A cookie press needs a front ring that clamps its patterned disc against the dough barrel. The cook takes it off by hand, often with butter on her fingers, to change or wash the disc.

- Disc: 50.2 mm across, 0.8 mm thick, lies loose in the ring until clamped.
- Barrel: 50 mm outside, 49 mm bore. Three ribs at 120°, centred 7 mm behind its front end, each 13 mm long, 3.8 mm wide and 1.2 mm high, with 30° flanks, slanted to a 9 mm lead.
- On and off within a quarter turn.
- Load: the dough pushes the disc forward with up to 471 N.
- The ring may stand on the baking sheet; a 6.6 ml dose must then fit under the disc.
- Food grade. 200,000 a year, at the lowest tool and cycle cost.

The thread decides the material. An unscrewing core is slow and dear, so the ring is acetal, springy enough for a thread to strip off a plain core. The thread stands about 1 mm high at a 25.4 mm radius, a stretch of roughly 4%, and its bearing flank slopes at 30° to help it off.

Three lengths of thread, 85° each, leave 35° notches for the barrel's ribs. A 60° twist wedges them tight, with 0.85 mm of overlap. Whether buttered flanks hold 471 N with enough margin has to be tested.

In front, a 4 mm flange with a 48.4 mm opening carries the disc's edge. The room under the disc is π × 24.2² × 4 = 7.4 ml, so a dose fits, though only just.

Outside, eight lobes with round hollows, 61 mm across, give slippery fingers something to turn. The ring is 18 mm long, enough to cover the barrel's ribs.

The model, in FreeCAD:

```python
"""Ring."""

from math import acos, cos, degrees, radians, sin, tan
import FreeCAD as App
import Part
from FreeCAD import Vector

DRAFT = 0.6
PLAY = 0.2
BARREL_R = 25
RIB_W = 3.8
RIB_H = 1.2
RIB_IN = 7
FLANK = 30
STARTS, LEAD, NOTCH_ARC, NOTCH_AT = 3, 9, 35, 10
TWIST = 180 / STARTS
RIB_AT, LUG_R, THREAD_R = NOTCH_AT + TWIST, BARREL_R + PLAY, BARREL_R + RIB_H + 0.05
LOBES, HOLLOW_R = 8, 26
RING_R, RING_ROOT, RING_L, FLANGE_T, MOUTH_R = 30.5, 28, 18, 4, 24.2
DISC_R = BARREL_R + 0.1
DISC_T = 0.8
BARREL_Y = FLANGE_T + DISC_T
Z = Vector(0, 0, 1)


def polar(r, angle):
    """Point at this radius and angle in degrees."""
    return Vector(r * cos(radians(angle)), r * sin(radians(angle)), 0)


def lobed(outer, root, inset=0):
    """Outline of the ring: round hollows between eight lobes."""
    corner = 2
    hollow = root + HOLLOW_R
    # the corner's arc touches the outer circle and the hollow
    a, b = outer - corner, HOLLOW_R + corner
    angle = degrees(acos((hollow**2 + a**2 - b**2) / (2 * hollow * a)))
    centre = polar(a, angle)
    to_outer = polar(1, angle)
    to_hollow = (Vector(hollow, 0, 0) - centre).normalize()
    to_middle = (to_outer + to_hollow).normalize()
    corner_arc = [centre + d * (corner - inset) for d in (to_hollow, to_middle, to_outer)]

    # ends and middles of the arcs, from one lobe to the next
    points = [Vector(p.x, -p.y, 0) for p in reversed(corner_arc)]
    points += [Vector(root - inset, 0, 0)] + corner_arc + [polar(outer - inset, 180 / LOBES)]
    outline = []
    for k in range(LOBES):
        turn = App.Rotation(Z, k * 360 / LOBES)
        outline += [turn.multVec(p) for p in points]
    outline.append(outline[0])
    return Part.Wire([
        Part.Arc(*outline[i:i + 3]).toShape() for i in range(0, len(outline) - 1, 2)
    ])


def flank(r):
    """Half the width of a barrel's rib at this radius."""
    return RIB_W / 2 - (r - BARREL_R) * tan(radians(FLANK))


def profile(points):
    """Closed wire in the XZ plane."""
    return Part.makePolygon([Vector(x, 0, z) for x, z in points + points[:1]])


def threads(section, rib_z, start, arc):
    """Three lengths of thread; the section and the start are measured from the middle of a barrel's rib."""
    helix = Part.Wire(Part.makeHelix(LEAD, LEAD * arc / 360, LUG_R))
    thread = helix.makePipeShell([profile(section)], True, True)
    return [
        thread.rotated(Vector(0, 0, 0), Z, RIB_AT + start + k * 360 / STARTS)
        .translated(Vector(0, 0, rib_z + LEAD * start / 360))
        for k in range(STARTS)
    ]


bottom = lobed(RING_R, RING_ROOT, RING_L * tan(radians(DRAFT)))
top = lobed(RING_R, RING_ROOT).translated(Vector(0, 0, RING_L))
ring = Part.makeLoft([bottom, top], True, True)
ring = ring.makeFillet(1.5, [e for e in ring.Edges if e.BoundBox.ZMax < 0.1])

# mouth, seat of the disc, threaded bore
bore = Part.Face(profile([
    (0, 0), (MOUTH_R + 0.7, 0), (MOUTH_R + 0.2, 0.5), (MOUTH_R, FLANGE_T), (DISC_R + PLAY, FLANGE_T),
    (THREAD_R, BARREL_Y + 1), (THREAD_R + 0.17, RING_L), (0, RING_L),
])).revolve(Vector(0, 0, 0), Z, 360)
ring = ring.cut(bore)

crest, root, arc = LUG_R + 0.15, THREAD_R + 0.5, 360 / STARTS - NOTCH_ARC  # sloping flanks let it strip off its core
section = [(crest, flank(crest)), (root, flank(root)), (root, RIB_W + 0.6), (crest + 0.03, RIB_W - 0.8)]
for thread in threads(section, BARREL_Y + RIB_IN, -arc / 2, arc):
    ring = ring.fuse(thread)

result = ring
Part.show(result)
```
